At the back of a pool cleaner a nozzle pushes it forward with about 5 N, and the owner aims it by hand up to 20° in any direction. It swivels in a socket made for an 18 mm ball: from the ball's centre, an O-ring of 14.5 × 2 mm seals 4.9 mm upstream, and a retainer holds the ball downstream and ends 6 mm out in an opening 15.8 mm wide. Water arrives through a 10.2 mm passage at about 0.9 bar, at most 1.5, and the cleaner's shell ends some 15 mm behind the ball's centre. The aim must stay put by friction in chlorinated, sandy water; the yearly need is 20,000.

Thrust sets the bore. At 0.9 bar a 7 mm jet gives ideally 2 × 0.09 × 38.5 mm² = 6.9 N, which leaves a margin over 5 N for losses in the supply.

The ball and nozzle are one piece of acetal, smooth enough to turn by hand while squeezed against the O-ring. Injection moulding forms the sphere, parted on its equator, and one pin cores the bore.

The inlet in the ball is about 10 mm wide, to match the passage, and narrows smoothly to 7 mm. At 20° of tilt its edge comes to 54° from the supply's axis, while the O-ring touches at 59°, so the seal is never uncovered.

The nozzle reaches 28 mm from the ball's centre, about 13 mm beyond the shell, where fingers can hold it. Its wall is 1.5 mm at the tip and thickens toward the ball.

The part in CadQuery (millimetres):

```python
"""Thrust jet."""

import math
import cadquery as cq

BALL_D = 18
THRUST_JET = 7
THRUST_L = 28
THRUST_WALL = 1.5


def lean(height, degrees=1.0):
    """How far a drafted wall leans over that height."""
    return height * math.tan(math.radians(degrees))


def turned(*profile):
    """The solid that a profile of (radius, height) points sweeps about the z axis."""
    return cq.Workplane("XZ").polyline(profile).close().revolve(360, (0, 0, 0), (0, 1, 0))


def post(d, z0, z1, draft=1.0):
    """A round boss or core pin, d across at z1 and thicker toward its root at z0."""
    return turned((0, z0), (d / 2 + lean(abs(z1 - z0), draft), z0), (d / 2, z1), (0, z1))


result = (
    cq.Workplane("XY")
    .sphere(BALL_D / 2)
    .union(post(THRUST_JET + 2 * THRUST_WALL, 0, THRUST_L))
    .cut(turned((0, -10), (5.1, -10), (4.9, -1), (THRUST_JET / 2 + 0.3, 7), (THRUST_JET / 2, THRUST_L), (0, THRUST_L)))
)
```
